A brittle carbon ring, 22 mm outside, 13 mm inside and 4 mm thick, has to turn with an 11.96 mm ceramic shaft while its front face runs flat against a fixed bearing, even if shaft and bearing are not quite square. Counting from that running face, the rotor's flat front lies 6.5 mm behind and pushes forward with about 60 N through this part, and a fixed plate stands 1 mm ahead. Friction on the ring asks for roughly 0.05 N m of drive, everything is under heating water at up to 110 °C, and 100,000 are made a year.

One piece of rubber can do all three jobs: drive the ring, cushion it and let it tilt. EPDM is chosen because it stands hot water.

The shape is a shallow cup, 27 mm across. Its 11.16 mm bore is 0.4 mm tight on the shaft all round, and its 21.4 mm seat is 0.3 mm tight on the ring, so friction drives both and no key has to be cut into brittle material.

A floor 2.5 mm thick fills the space between ring and rotor. Under 60 N on the ring's 247 mm² it carries only 0.24 N/mm², and it yields enough for the ring to seat flat. The lip starts 1 mm behind the running face, so the rubber stays off the bearing.

It is compression moulded and parted at its rim. The 2.8 mm lip and 2.5 mm floor cure evenly.

The model, in CadQuery:

```python
"""Thrust retainer."""

import cadquery as cq

BEARING_BORE = 12
PLAY = 0.04
SHAFT_D = BEARING_BORE - PLAY
THRUST_D = 22
THRUST_L = 4
RETAINER_WALL = 2.5

bore, seat, outer, back = SHAFT_D / 2 - 0.4, THRUST_D / 2 - 0.3, THRUST_D / 2 + RETAINER_WALL, THRUST_L + RETAINER_WALL

result = (
    cq.Workplane("XZ")
    .moveTo(seat, 1)
    .lineTo(outer, 1)
    .lineTo(outer, back - 1)
    .tangentArcPoint((outer - 1, back), relative=False)
    .lineTo(bore, back)
    .lineTo(bore, THRUST_L)
    .lineTo(seat, THRUST_L)
    .close()
    .revolve(360, (0, 0), (0, 1))
)
```
